On each side of a small robot's deck a fan blows inward at an insect. This part stands the fan up. Origin on the deck's top, below the fan's axis and in the plane of its outlet face; y points outward, away from the insect, z up, in mm.

- Fan: 25 × 25 × 7, about 5 g, axis at z 24.5. It occupies y 0 to 7. Its 2.8 holes lie on a 20 square and its air opening is 23.6.
- The air leaves toward −y and should be blocked as little as possible.
- Deck fixings: M3 at x ±10, y 4, driven from above before the fan goes on.
- A neighbouring plate begins at y −6.
- Ten a year, indoors.

Stock aluminium angle, 20 × 10 × 2, already has the right shape, so I saw off 32 mm and only cut holes. No bend is needed.

The upright leg stands just inside the outlet plane, and the foot runs outward under the fan. The fan's lower edge is at z 12. The screw heads on the foot end at about 5, so they fit beneath it.

A 5 g fan is held well enough by its two lower screws, at z 14.5. The leg can therefore stop at 20 and leave the upper part of the outlet open. Where it still crosses the air, I mill an arc of 21 diameter about the fan's axis. That keeps 2.2 of metal between the arc and each fan hole.

The foot has two 3.4 holes for the deck screws, 2.3 from its edge. The tall leg is milled and drilled first, then the foot is drilled.

The model, in FreeCAD:

```python
"""Side fan bracket. The origin is the angle's heel, 2 inside the fan's outlet plane, so y here is the brief's y plus 2; the foot points to +y."""

import FreeCAD as App
import Part
from FreeCAD import Vector

SIDES = (-1, 1)  # left, right
M3_CLEAR = 3.4
M25_CLEAR = 2.8
SHEET = 2
DECK_TOP = 78
FAN_HOLES = 20
SIDE_FAN_Z = 102.5
ANGLE_L, ANGLE_H, ANGLE_FOOT, ANGLE_SCREW = 32, 20, 10, 4  # aluminium angle 20 x 10 x 2
AIR_WAY_D = 21

fan_z = SIDE_FAN_Z - DECK_TOP
foot = Part.makeBox(ANGLE_L, ANGLE_FOOT, SHEET, Vector(-ANGLE_L / 2, 0, 0))
upright = Part.makeBox(ANGLE_L, SHEET, ANGLE_H, Vector(-ANGLE_L / 2, 0, 0))
bracket = foot.fuse(upright).removeSplitter()

cuts = [Part.makeCylinder(AIR_WAY_D / 2, SHEET, Vector(0, 0, fan_z), Vector(0, 1, 0))]  # way for the air
for s in SIDES:
    x = s * FAN_HOLES / 2
    cuts.append(Part.makeCylinder(M25_CLEAR / 2, SHEET, Vector(x, 0, fan_z - FAN_HOLES / 2), Vector(0, 1, 0)))
    cuts.append(Part.makeCylinder(M3_CLEAR / 2, SHEET, Vector(x, SHEET + ANGLE_SCREW, 0)))
bracket = bracket.cut(cuts)

result = bracket
Part.show(result)
```
